This deck closes the top of a robot's forearm inside a shell of 32.6 mm radius and carries the wrist's post, whose 17 x 23 mm foot stands at its centre and pulls or pushes with up to 912 N; measured from the axis and the deck's top face, with y toward the palm, it rests on three pillars 17 mm down at (±26, -14.3) and (0, 16). It also holds the upper ends of two 5 mm guide rods at (±4.3, -13) and two 3 mm screw journals at (±9.2, -21.3), which run in bronze bushes pressed into 4.5 mm seats, and the shell 14 mm down at ±71° and ±109° from the palm's side. Cord liners pass on both sides of the post, through a 10 mm gap in each side of its foot, from x = ±3 out to x = ±22.3 within y = ±3.3, a 3 mm harness at 28.6 mm radius and 46°, and two push rods at (±18, -14.5), whose 5.5 mm shanks lean in to x = ±10.3 and whose cranks sweep low over the back pillars; 50 a year, indoors.

So much passes through this deck that its depth has to sit at the edges. I mill it from 6061, nearly all from below, and anodise it. The plate is 4 mm thick; along both sides a lug goes down to the pillars, 17 mm below the top, and gives the shell's M2 threads their metal. A round boss does the same over the front pillar.

The post's 912 N divide by lever: 912 x 14.3 / 30.3 = 430 N on the front pillar and 241 N on each at the back, which M3 screws hold easily. The two back screws sit in notches cut through the plate and bear on the lugs. Their 3 mm heads end 1 mm below the top, so the rods' cranks pass over them.

Each rod has a window with a round bay on its inner side, open to x = 8.9 mm for the leaning shank. The liners' two windows leave a 5.2 mm bridge under the post, which is dowelled and screwed from beneath.

The model, in CadQuery:

```python
"""Wrist deck. The origin is the wrist's yaw pivot, on the forearm's axis and 20 mm above the deck's top face; angles count from +y toward +x."""

import math
import cadquery as cq

WRIST_HEIGHT = 280
PITCH = {1.6: 0.35, 2: 0.4, 2.5: 0.45, 3: 0.5, 4: 0.7}
CLEARANCE = {1.6: 1.8, 2: 2.2, 2.5: 2.7, 3: 3.4, 4: 4.5, 6: 6.6}
HEADS = {  # across, high
    "ISO4762": {1.6: (3, 1.6), 2: (3.8, 2), 2.5: (4.5, 2.5), 3: (5.5, 3), 4: (7, 4)},
    "ISO7045": {1.6: (3.2, 1.3), 2: (4, 1.6), 2.5: (5, 2.1)},
    "ISO7380": {3: (5.7, 1.65)},
    "ISO10642": {2: (4.48, 1.24), 2.5: (5.6, 1.55), 3: (6.72, 1.86)},
    "TAPPING": {2.2: (4.2, 1.8)},
}
LEAD_IN = 0.3
DOWEL_D = 2
SEAT_PLAY = 0.02
DOWEL_HOLE = DOWEL_D + SEAT_PLAY
BIG_SEAT = 4.5
DECK_WAY = (23.2, 4.2)
POST_SCREWS, POST_DOWELS = [(x, y) for x in (-5.4, 5.4) for y in (-7.5, 7.5)], [(0, -8.2), (0, 8.2)]
SCREW_AT = (9.2, -21.3)
GUIDE_AT = (4.3, -13)
GUIDE_D = 5
GUIDE_HOLE = GUIDE_D + SEAT_PLAY
TOOL_SPIGOT = 5
FLANGE_T = 5
BASE_Z = TOOL_SPIGOT + FLANGE_T - WRIST_HEIGHT
PLATE_T = 4
DECK_TOP, DECK_R, DECK_FOOT, DECK_LUG = -20, 32.3, -37, (23.3, -20.5, 17)
HEAD_NOTCH_W = 6.5  # the two screws beside the rods bear on the lugs, so that a rod's crank passes over their heads
ROD_BAY = (12.6, -14.4, 3.7)  # widens each rod's window, for the rod end at full yaw
BASE_R = 43.7
CAGE_POST = (32.8, 37.3)
SHORT_PILLARS = [(26, -14.3), (-26, -14.3), (0, 16)]
HARNESS_NOTCHES, DECK_NOTCH_W = {"deck": (28.6, 46), "upper": (36, 84), "lower": (42.8, 135)}, 6.6
SHELL_SCREWS = {  # height, the frame's radius there, angle
    "back": [(-34, DECK_R, 109), (-56, CAGE_POST[1], 136), (BASE_Z + 3.5, BASE_R, 120)],
    "front": [(-34, DECK_R, 71), (BASE_Z + 3.5, BASE_R, 60)],
    "hatch": [(BASE_Z + 3.5, BASE_R, 160)],
}
SHELL_THREAD = 4.4


def sin(degrees):
    return math.sin(math.radians(degrees))


def cos(degrees):
    return math.cos(math.radians(degrees))


def polar(r, angle, z=0.0):
    return cq.Vector(r * sin(angle), r * cos(angle), z)


def level(z):
    return cq.Workplane("XY", origin=(0, 0, z))


def turned(profile):
    """A body of revolution about z, from (radius, z) corners."""
    return cq.Workplane("XZ").polyline(profile).close().revolve(360, (0, 0, 0), (0, 1, 0)).val()


def seat(points, z, d, width, lead=LEAD_IN):
    """A reamed H7 bore right through, with a lead-in at both mouths."""
    half = [(0, width / 2 + 0.1), (d / 2 + lead + 0.1, width / 2 + 0.1), (d / 2, width / 2 - lead)]
    reamer = turned([*half, *[(r, -h) for r, h in reversed(half)]])
    return level(z).pushPoints(points).eachpoint(lambda loc: reamer.moved(loc), True)


def tapped(d, depth):
    """A blind thread, and its core hole two pitches deeper."""
    core, floor = (d - PITCH[d]) / 2, depth + 2 * PITCH[d]
    return turned([(0, -0.1), (d / 2, -0.1), (d / 2, depth), (core, depth), (core, floor), (0, floor)])


def sunk(points, z, d, depth):
    """A clearance hole for an ISO 10642 screw."""
    r, head = CLEARANCE[d] / 2, HEADS["ISO10642"][d][0] / 2
    cutter = turned([(0, -0.1), (head + 0.1, -0.1), (r, head - r), (r, depth + 0.1), (0, depth + 0.1)])
    return level(z).pushPoints(points).eachpoint(lambda loc: cutter.moved(loc), True)


def panel(u, v, z, height):
    return (
        level(z)
        .center(sum(u) / 2, sum(v) / 2)
        .rect(abs(u[1] - u[0]), abs(v[1] - v[0]))
        .extrude(height)
    )


GUIDES, BALL_SCREWS = ([(side * x, y) for side in (1, -1)] for x, y in (GUIDE_AT, SCREW_AT))

under = DECK_TOP - PLATE_T

deck = level(under).circle(DECK_R).extrude(PLATE_T)
for side in (1, -1):
    way = panel((side * 2.6, side * DECK_WAY[0]), (-DECK_WAY[1], DECK_WAY[1]), under, PLATE_T)
    window = panel((side * 12.3, side * 23.2), (-20, -6.3), under, PLATE_T)
    bay = level(under).center(side * ROD_BAY[0], ROD_BAY[1]).circle(ROD_BAY[2]).extrude(PLATE_T)
    deck = deck.cut(way.edges("|Z").fillet(2.1)).cut(window.edges("|Z").fillet(2.6)).cut(bay)
for x, y in SHORT_PILLARS[:2]:
    deck = deck.cut(level(under).center(x, y).rect(2 * HEAD_NOTCH_W, HEAD_NOTCH_W).extrude(PLATE_T))

lug = panel((DECK_LUG[0], 40), DECK_LUG[1:], DECK_FOOT, under - DECK_FOOT).intersect(
    level(DECK_FOOT).circle(DECK_R).extrude(under - DECK_FOOT)
)
pillar = level(DECK_FOOT).center(*SHORT_PILLARS[2]).circle(3.5).extrude(under - DECK_FOOT)
deck = deck.union(lug).union(lug.mirror("YZ")).union(pillar)

notch_r, notch_angle = HARNESS_NOTCHES["deck"]
notch_at = polar(notch_r + 5, notch_angle)
deck = deck.cut(
    level(DECK_FOOT)
    .center(notch_at.x, notch_at.y)
    .slot2D(10 + DECK_NOTCH_W, DECK_NOTCH_W, 90 - notch_angle)
    .extrude(DECK_TOP - DECK_FOOT)
)

deck = deck.cut(
    level(DECK_FOOT).pushPoints(SHORT_PILLARS).circle(CLEARANCE[3] / 2).extrude(DECK_TOP - DECK_FOOT)
)
deck = deck.cut(sunk(POST_SCREWS, under, 2.5, PLATE_T))
deck = deck.cut(seat(POST_DOWELS, under + PLATE_T / 2, DOWEL_HOLE, PLATE_T, 0.2))
deck = deck.cut(seat(GUIDES, under + PLATE_T / 2, GUIDE_HOLE, PLATE_T))
deck = deck.cut(seat(BALL_SCREWS, under + PLATE_T / 2, BIG_SEAT, PLATE_T, 0.2))

tap = tapped(2, SHELL_THREAD)
for z, r, a in [spot for spots in SHELL_SCREWS.values() for spot in spots]:
    if DECK_FOOT < z < DECK_TOP:
        for angle in (a, -a):
            mouth = cq.Plane(origin=polar(r, angle, z), xDir=(0, 0, 1), normal=polar(-1, angle))
            deck = deck.cut(cq.Workplane(obj=tap.moved(mouth.location)))

result = deck
```
